The thumb of a small left prosthetic hand moves on two axes, and both joints must be sealed to IP54 from -25 to +50 °C. Design the flexible sleeve between palm and thumb.

Datum: the upright swing axis, heights from the socket.
- The thumb swings from 10 to 100°, measured from the thumb's side toward the palm's front. Its flexion axis is 12.4 mm out and 38 mm up. It flexes from 12° inward to 48° outward.
- The palm's rubber cover has a window facing 52°, 30 mm wide. It runs from height 14 to 44 on the back side and to 58 on the palm side. Its corners have a radius of 11 mm.
- The thumb is about 17 × 17 mm, with a groove 1.4 mm wide and 0.5 mm deep round it. The groove's centre is 24.8 mm out and 54.2 mm up, and it slopes 24° down outward.

A motor lead needs slack inside. The small drives have little torque to spare for stretching rubber. Quantity: 60 a year.

With little torque to spare, the sleeve has to unfold rather than stretch. It is moulded in rubber as a pleated elbow, with walls that thin to 0.9 mm in its pleats.

The longest path is in the web between thumb and palm when the thumb is wide open. One deep pleat there unfolds to the 33 mm needed; shallower pleats serve the outside. Every corner is rounded, so that folding does not concentrate in a crease.

The sleeve is moulded for a swing of 50°, near the middle of the 10 to 100° travel, which shares the distortion between both ends.

Its ends are thicker because they locate it. The root is trimmed to the palm's skin, where it is bonded to the cover. It is about 2.6 mm thick there all round, because the web pulls on its upper edge when the thumb opens. From the middle to the back corner, the skin cuts that edge close to the deep pleat's first corner, and a wall that thinned before this corner would leave only about 1 mm to bond. So the wall stays thick into the corner, and thins through its bend and down the pleat's flank, which stays free to unfold. The cuff is about 1.3 mm thick and carries an inner bead, 1.2 mm wide, which reaches 0.2 mm deeper than the thumb's groove. It seals under squeeze and still rolls off for service.

The model, in build123d:

```python
"""Left gaiter.

The origin is on the wrist's axis, level with the socket: x toward the little finger, y toward the back, z up.
The swing axis, the brief's datum, stands at x -18, y -11.
"""

import math
from collections import namedtuple
from functools import cache
from build123d import *

Hand = namedtuple("Hand", "name side wide lift swing opens tips x y turn")
LEFT = Hand("left", 1, 1, 0, 50, -48, ("medium", "long", "medium", "short"), 0, 0, 0)
PALM_ROWS = [
    (8.5, -24.3, 24.3, -24.3, 24.3, 2, 2, 0, 0, 0),
    (11.5, -25.6, 25.8, -24.3, 24.3, 2, 2, 0, 0, 0.4),
    (15.5, -28.4, 29, -24.2, 24.6, 2.1, 2, 0.02, 0, 0.8),
    (21, -31, 32.4, -23.6, 25.4, 2.3, 2.15, 0.05, 0, 1),
    (30, -32.6, 34.8, -21.8, 26.6, 2.6, 2.35, 0.1, 0, 1),
    (43, -33.6, 36.8, -19.6, 27.4, 2.9, 2.55, 0.14, 0, 1),
    (56, -34.2, 38.6, -18.2, 27.4, 3.1, 2.7, 0.16, 0.01, 1),
    (66, -33, 39.6, -16.6, 26.2, 3.3, 2.85, 0.17, 0.035, 1),
    (72, -31.8, 40.4, -14.8, 24.2, 3.6, 3.1, 0.17, 0.06, 1),
    (76.5, -30.4, 40.4, -12.6, 21.8, 3.9, 3.5, 0.16, 0.07, 1),
    (79, -29.2, 39.8, -10.4, 19.8, 4.2, 3.9, 0.15, 0.07, 1),
]
FRONT_SKEW = 0.5  # of the back's
SQUEEZE = 0.1
THENAR_TURN = 52  # the way the gaiter leaves the palm, from the side toward the front
GAITER_ROWS = [
    (-10, 10, -10, 64, 18.4, 2.6, 0, 2.6),
    (1.5, 10.2, -1.5, 62.2, 18.8, 2.6, 0, 2.6),
    (10.6, 11, 6.2, 60.8, 17.4, 2.6, -0.1, 2.8),  # leaves the root about 2.6 where the palm's skin cuts into this bend
    (12.6, 22, 8.5, 44.5, 11, 2.3, 0.3, 0.9),
    (24, 18.4, 11.6, 54.1, 15.2, 2, 0.3, 0.9),
    (27.4, 26, 13.1, 54.8, 11.2, 2.4, 0.9, 0.9),
    (34.6, 27.4, 14, 55.1, 12.8, 2.4, 1, 0.9),
    (33, 35.6, 15, 55.6, 10.6, 2.5, 1, 0.9),
    (35.8, 41, 15.2, 57.1, 10.8, 2.5, 1, 1),
    (34.5, 44.5, 15.4, 58.1, 9.4, 2.7, 1, 1.2),
    (34, 52.2, 15.6, 60.3, 8.9, 2.7, 1, 1.3),
]
GAITER_SKIN, GAITER_BEND = 0.4, 2.6  # how far its outside lies beyond these lines, and how far from a corner its rounding starts
SWING_AT, FLEX_REACH, FLEX_Z = (-18, -11), 12.4, 38  # the thumb's two axes
THUMB_ROWS = [(7, 3.6, 21.2, 8.4), (25, 3.9, 20.9, 8.4), (40, 4, 20.6, 8.4), (54, 4.3, 20.3, 8.3), (59.5, 5.2, 18.4, 7.4), (63.5, 6.8, 15.9, 6.3), (66.2, 9.6, 14.4, 5.2), (67.4, 11.9, 13.8, 3.6)]
THUMB_FULLNESS = 2.7
CUFF_AT, CUFF_TILT, CUFF_BEAD = (12.4, 16.2), 24, (1.4, 0.5)  # y, z and tilt of the groove for the gaiter's bead; its width and depth


def eased(rows, count, by_length=True):
    """Rows at even steps on smooth curves through the given ones, which never overshoot them."""
    steps = [math.dist(a[:5], b[:5]) if by_length else 1 for a, b in zip(rows, rows[1:])]
    rates = [[(v - u) / h for u, v in zip(a, b)] for a, b, h in zip(rows, rows[1:], steps)]
    slopes = [rates[0], *([2 * p * q / (p + q) if p * q > 0 else 0 for p, q in zip(a, b)] for a, b in zip(rates, rates[1:])), rates[-1]]
    out = []
    for i in range(count):
        s, k = i * sum(steps) / (count - 1), 0
        while k < len(steps) - 1 and s > steps[k]:
            s, k = s - steps[k], k + 1
        t, h = s / steps[k], steps[k]
        out.append([(1 + 2 * t) * (1 - t) ** 2 * a + t * (1 - t) ** 2 * h * p + t * t * (3 - 2 * t) * b + t * t * (t - 1) * h * q for a, b, p, q in zip(rows[k], rows[k + 1], slopes[k], slopes[k + 1])])
    return out


def round_square(count, fullness, other=None):
    """Points round a unit section; fullness 2 is a circle, 4 nearly square, and other holds for the second half."""
    for k in range(count):
        c, s = math.cos(math.tau * k / count), math.sin(math.tau * k / count)
        n = other if other and s < 0 else fullness
        r = (abs(c) ** n + abs(s) ** n) ** (-1 / n)
        yield r * c, r * s


def loop(points):
    return Wire([Edge.make_spline(points, periodic=True, parameters=list(range(len(points) + 1)))])


def oval(centre, first, second, *fullness):
    """A closed section about centre, with the half axes first and second."""
    return loop([Vector(centre) + Vector(first) * a + Vector(second) * b for a, b in round_square(20, *fullness)])


def grown(rows, by, columns):
    """The rows with the named columns (index: way) moved outward by a wall's thickness, more where they slope."""
    out = []
    for k, row in enumerate(rows):
        a, b = rows[max(k - 1, 0)], rows[min(k + 1, len(rows) - 1)]
        out.append([v + columns.get(i, 0) * by * min(math.hypot(1, (b[i] - a[i]) / (b[0] - a[0])), 1.6) for i, v in enumerate(row)])
    return out


@cache
def palm_body(hand, grow=0.0, top=0.0, bottom=0.0):
    """The palm's skin, grown outward, and drawn out beyond its top and bottom."""
    rows = [(z + hand.lift * s, x0 * (1 + (hand.wide - 1) * s), x1 * (1 + (hand.wide - 1) * s), *rest) for z, x0, x1, *rest, s in PALM_ROWS]
    rows = grown(rows, grow, {1: -1, 2: 1, 3: -1, 4: 1})
    rows[0][0] -= bottom
    rows[-1][0] += top
    sections = []
    for z, x0, x1, y0, y1, front, back, skew, droop in eased(rows, 20):
        points = []
        for a, b in round_square(32, front, back):
            x = (x0 - x1) / 2 * a
            y = (y0 - y1) / 2 * b - x * skew * (1 + FRONT_SKEW - (1 - FRONT_SKEW) * b) / 2
            points.append(((x0 + x1) / 2 + x, (y0 + y1) / 2 + y, z - droop * (x + y)))
        sections.append(loop(points))
    return Solid.make_loft(sections)


def outward(turn):
    """The level direction that is turned so far from the thumb's side toward the front."""
    return Vector(-math.cos(math.radians(turn)), -math.sin(math.radians(turn)), 0)


def swing_axis(hand):
    return Vector(SWING_AT[0] * hand.wide, SWING_AT[1], hand.lift)


@cache
def gaiter_body(hand, inside=False):
    """The pleated elbow from the palm to the thumb, or the room inside it."""
    def ring(row, more=0.0, ahead=0.0):
        n0, z0, n1, z1, half, fullness, share, _ = row
        out = outward(THENAR_TURN + share * (hand.swing - THENAR_TURN))
        low, high = swing_axis(hand) + out * n0 + Vector(0, 0, z0 - hand.lift * max(17 - z0, 0) / 16), swing_axis(hand) + out * n1 + Vector(0, 0, z1)
        up, side = (high - low).normalized(), out.cross(Vector(0, 0, 1))
        return [(low + high) / 2 + up * a * ((high - low).length / 2 + more) + side * b * (half + more) + up.cross(side) * ahead for a, b in round_square(20, fullness)]

    def bend(k, s):
        for before, corner, after in zip(*rings[k - 1:k + 2]):
            reach, a, b = min(GAITER_BEND, 0.42 * (before - corner).length, 0.42 * (after - corner).length), (before - corner).normalized(), (after - corner).normalized()
            yield corner + (a * (1 - s) ** 2 + b * s * s) * reach / ((1 - s) ** 2 + s * (1 - s) * (a - b).length + s * s)

    def section(k, s):
        here = list(bend(k, s))
        offset = offsets[k] + 0.75 * max(offsets[k + 1] - offsets[k], 0) * s * s  # a wall that gets thinner does most of it within the bend
        return loop([p + (after - before).cross(q - p).normalized() * offset for before, p, after, q in zip([here[-1], *here], here, [*here[1:], here[0]], bend(k, s + 0.001))])

    rings, offsets = [ring(row) for row in GAITER_ROWS], [GAITER_SKIN - row[-1] * inside for row in GAITER_ROWS]
    root, cuff = (loop(ring(GAITER_ROWS[k], offsets[k], way * 0.5 * inside)) for k, way in ((0, -1), (-1, 1)))
    bends = [[root], *([section(k, s / 4) for s in range(5)] for k in range(1, len(rings) - 1)), [cuff]]
    flanks = [[a[-1], b[0]] for a, b in zip(bends, bends[1:])]
    return Solid(Shell([Face(root), *(Shell.make_loft(sections).face() for sections in (*bends[1:-1], *flanks)), Face(cuff)])).fix()


@cache
def thumb_body(wall=0.0):
    rows = grown(THUMB_ROWS[:-2] if wall else THUMB_ROWS, -wall, {1: -1, 2: 1, 3: 1})
    return Solid.make_loft([oval((0, (y0 + y1) / 2, z), (0, (y1 - y0) / 2, 0), (half, 0, 0), THUMB_FULLNESS) for z, y0, y1, half in eased(rows, 22)])


def box(x0, x1, y0, y1, z0, z1):
    return Solid.make_box(abs(x1 - x0), abs(y1 - y0), abs(z1 - z0), Plane((min(x0, x1), min(y0, y1), min(z0, z1))))


def handed(hand, shape):
    """The shape for this hand: the right one's is mirrored."""
    return shape if hand.side > 0 else shape.mirror(Plane.YZ)


def cuff_ring(width, depth):
    """A band round the thumb, down to this depth under its skin."""
    return Pos(0, *CUFF_AT) * Rot(-CUFF_TILT, 0, 0) * box(-14, 14, -14, 14, -width / 2, width / 2) - thumb_body(depth)


def gaiter_room(hand):
    """The room inside the gaiter, less the bead that holds its cuff in the thumb's groove."""
    thumb = Pos(swing_axis(hand)) * Rot(0, 0, 90 + hand.swing) * Pos(0, FLEX_REACH, FLEX_Z)
    return gaiter_body(hand, True) - thumb * cuff_ring(CUFF_BEAD[0] - 0.2, CUFF_BEAD[1] + 2 * SQUEEZE)


hand = LEFT

with BuildPart() as part:
    add(gaiter_body(hand))
    add(gaiter_room(hand), mode=Mode.SUBTRACT)
    add(palm_body(hand), mode=Mode.SUBTRACT)

result = handed(hand, part.part.solids().sort_by(SortBy.VOLUME)[-1])
```
